One hand must free the 6.4 kg battery of a spraying drone while the other lifts it by its strap, and the battery must lock itself when it is lowered again. Taking the top of the battery guide's plate as z = 0 and the outer face of the battery's side ledge as x = 0, the ledge is 40 mm wide and its top lies at z = 31; two M3 threads face up at x = 30, y = ±12, and a folded arm passes at x = 74. A rebound after landing lifts the battery with 1 g, or 63 N, in an outdoor climate with spray and dust, and 20,000 pieces are needed a year.

A single moulded leaf does the work of hook, spring and thumb tab. It is 36 mm wide and 3 mm thick at its root, and its barb reaches 2 mm over the ledge with 0.6 mm of play above it. The slope over the barb lets the descending battery push the leaf aside.

Bending the leaf back 2 mm over 21.6 mm strains it by about 1.5 × 3 × 2 / 21.6² = 1.9%. Unfilled PA6 takes that repeatedly; glass-filled nylon would be past its limit.

A rebound of 63 N acts about 3 mm inside the leaf's middle and by bending the leaf alone opens it by less than 1 mm. But it also lifts the foot, which is held down only from the edge of its screw heads, 27 mm from the ledge. At 4 mm thick (I = 36 × 4³ / 12 = 192 mm⁴) and 1,000 MPa for moist PA6, the foot would tilt by 63 × 27² / (2 × 1,000 × 192) = 0.12 rad and carry the barb, 30 mm up, back by about 3.6 mm. The barb overlaps the ledge by only 2 mm, so it would let go and the battery could jump out.

The foot is therefore 8 mm thick. It tilts an eighth as much and moves the barb about 0.4 mm, so that the whole opening stays under 1.5 mm and the barb keeps its hold. Its two screws are M3 × 16: 8 mm in the foot, 5 mm in the guide's plate and 3 mm in the thread. The tab's leg ends 6 mm above the foot and lands on it before a heavy thumb overbends the leaf.

The profile is the same right across the width, so the mould needs no slide. The two screw holes lie across its pull and are drilled. The gate is at the foot, the thickest place, so that it stays packed while it sets.

The part in CadQuery (millimetres):

```python
"""Battery latch. The brief's x = 0 lies at x = 128 here, and its z = 0 at z = 519."""

import math
import cadquery as cq

SEAT_DRAFT = 0.6
RAIL_OUT = 176
RAIL_TOP = 514
GUIDE_PLATE = 5
GUIDE_SCREWS = [(158, -12), (158, 12)]
LATCH_WIDTH = 36
LATCH_LEAF = 3
LATCH_TOP = 583
LATCH_BARB = 2
LATCH_TAB = 24
LATCH_DROP = 6
LATCH_FOOT = 8  # a foot of 4 mm would tilt the barb off the ledge in a rebound
PACK_SIZE = (246, 66, 247)
PACK_LEDGE = 5
PACK_LEDGE_TOP = 550
CLEAR = {3: 3.4, 4: 4.5, 5: 5.5, 6: 6.6}

LATCH_X, LATCH_Z = PACK_SIZE[0] / 2 + PACK_LEDGE + 0.5, RAIL_TOP + GUIDE_PLATE


def inset(points, distance):
    """Moves the sides of a counterclockwise outline inward and keeps its corners sharp."""
    moved = []
    for before, at, after in zip([points[-1], *points[:-1]], points, [*points[1:], points[0]]):
        a = (cq.Vector(*at) - cq.Vector(*before)).normalized()
        b = (cq.Vector(*after) - cq.Vector(*at)).normalized()
        scale = distance / (1 + a.dot(b))
        moved.append((at[0] - (a.y + b.y) * scale, at[1] + (a.x + b.x) * scale))
    return moved


def polygon_face(points):
    return cq.Face.makeFromWires(cq.Wire.makePolygon([cq.Vector(*p) for p in points], close=True))


def battery_latch_moulding():
    """A leaf with a barb and a sloping thumb tab, whose leg comes down on the foot before the leaf is overbent."""
    x, back, catch, tip, sole = LATCH_X, LATCH_X + LATCH_LEAF, PACK_LEDGE_TOP + 0.6, LATCH_X + LATCH_TAB, LATCH_Z + LATCH_FOOT
    tab = [(back, catch + 11), (tip - 3, LATCH_TOP - 5), (tip - 3, sole + LATCH_DROP), (tip, sole + LATCH_DROP), (tip, LATCH_TOP), (tip - 2, LATCH_TOP), (back - 2.5, catch + 13)]
    leaf = [(x, LATCH_Z), (RAIL_OUT - 10, LATCH_Z), (RAIL_OUT - 10, sole), (back + 2, sole), (back, sole + 2), (back - 0.5, catch), *tab, (x - LATCH_BARB - 0.5, catch + 1), (x - LATCH_BARB - 0.5, catch), (x, catch)]

    # the walls lean in from the middle of the width toward both ends
    small = inset(leaf, LATCH_WIDTH / 2 * math.tan(math.radians(SEAT_DRAFT)))
    middle = [(px, 0, pz) for px, pz in leaf]
    faces = []
    for end in (-LATCH_WIDTH / 2, LATCH_WIDTH / 2):
        rim = [(px, end, pz) for px, pz in small]
        faces.append(polygon_face(rim))
        for i in range(len(leaf)):
            faces.append(polygon_face([middle[i - 1], middle[i], rim[i], rim[i - 1]]))
    return cq.Workplane(obj=cq.Solid.makeSolid(cq.Shell.makeShell(faces)))


screw_holes = (
    cq.Workplane("XY", origin=(0, 0, LATCH_Z + LATCH_FOOT))
    .pushPoints(GUIDE_SCREWS)
    .circle(CLEAR[3] / 2)
    .extrude(-(LATCH_FOOT + 1))
)

result = battery_latch_moulding().cut(screw_holes)
```
